In a laptop cooler, this plate links a small contact plate on the processor to a heat pipe, and takes the clamping springs.

Origin: processor's centre.
- Above: heat pipe, 11 wide, along y = 0, soldered.
- Below: contact plate, 26 x 18 and 1.2 thick, soldered. Nothing else below may reach as low; fixing heads are 0.7 high.
- On top, at y = ±13: two leaf springs, 5 wide, with 1.3 holes at x = -9, 2.5, 9 (back) and -9, 0, 9 (front), and a 1.3 pilot hole each at x = -4 (back) and 5.5 (front). From x = ±11.5 their arms, 4.5 wide, run outward at 28° to screws at (±22.75, ±19). The arms must bend freely, with equal levers.
- On top, from y = -16 forward: an aluminium plate with 1.3 holes at x = -7.5, -0.5, 5.5 on y = -18.3.
- 25 W; total clamp force 44 N, 70 N at proof.
- 300,000 a year.

Heat has to spread from the processor along the pipe, so the plate is copper, 0.8 thick and 45 long under the pipe. It is blanked from strip, tumbled, and painted after soldering.

Its outline follows the springs. At each arm a flank square to the arm supports its first 0.8 mm, so all four arms have the same lever of about 12.1. Beside the back arms the edge runs parallel to them, 0.5 clear, so they can bend past it.

The springs load the plate beyond the contact plate. At y = -9.7, where it is 26 wide, 70 N gives 35 x 9.3 / (26 x 0.8² / 6) = 117 MPa. Rolled copper bears that unless it is annealed, so the solder must be a low-melting one.

A tongue reaches y = -21 for the aluminium plate's three rivets. All holes are 1.3; each spring seat has one more, a pilot.

CAD program (CadQuery, mm):

```python
"""Carrier."""

import cadquery as cq
import math

CARRIER_T, CARRIER_LEFT, CARRIER_RIGHT, CARRIER_FRONT, CARRIER_TONGUE = 0.8, -21.5, 23.5, -9.7, -21
SEAT_ROOT, SEAT_TIP = (13.5, 10.9), (10.7, 16.2)  # flank of a spring's seat
SCREW_X = 22.75
SCREW_Y = 19
SPRING_Y = 13
ARM_X = 11.5
ARM_ANGLE = math.degrees(math.atan2(SCREW_Y - SPRING_Y, SCREW_X - ARM_X))
BACK_RIVETS, BACK_PILOT = (-9, 2.5, 9), -4
FRONT_RIVETS, FRONT_PILOT = (-9, 0, 9), 5.5
RIVET_HOLE = 1.3
SPREADER_RIVETS = [(x, -18.3) for x in (-7.5, -0.5, 5.5)]
SPRING_RIVETS = [*((x, SPRING_Y) for x in BACK_RIVETS), *((x, -SPRING_Y) for x in FRONT_RIVETS)]

(root_x, root_y), (tip_x, tip_y) = SEAT_ROOT, SEAT_TIP


def half(side, edge):
    return [(side * x, y) for x, y in (
        (tip_x, tip_y),
        (root_x, root_y),
        (edge, root_y + (edge - root_x) * math.tan(math.radians(ARM_ANGLE))),
        (edge, CARRIER_FRONT),
        (root_x - 0.5, CARRIER_FRONT),
        (root_x - 0.5, -root_y - 1),
        (tip_x, -tip_y),
        (tip_x, CARRIER_TONGUE),
    )]


carrier = (
    cq.Workplane("XY")
    .polyline(half(-1, -CARRIER_LEFT) + half(1, CARRIER_RIGHT)[::-1])
    .close()
    .extrude(CARRIER_T)
    .edges("|Z")
    .fillet(CARRIER_T / 2)
    .faces(">Z")
    .workplane(origin=(0, 0, 0))
    .pushPoints([*SPRING_RIVETS, *SPREADER_RIVETS, (BACK_PILOT, SPRING_Y), (FRONT_PILOT, -SPRING_Y)])
    .hole(RIVET_HOLE)
)

result = carrier
```
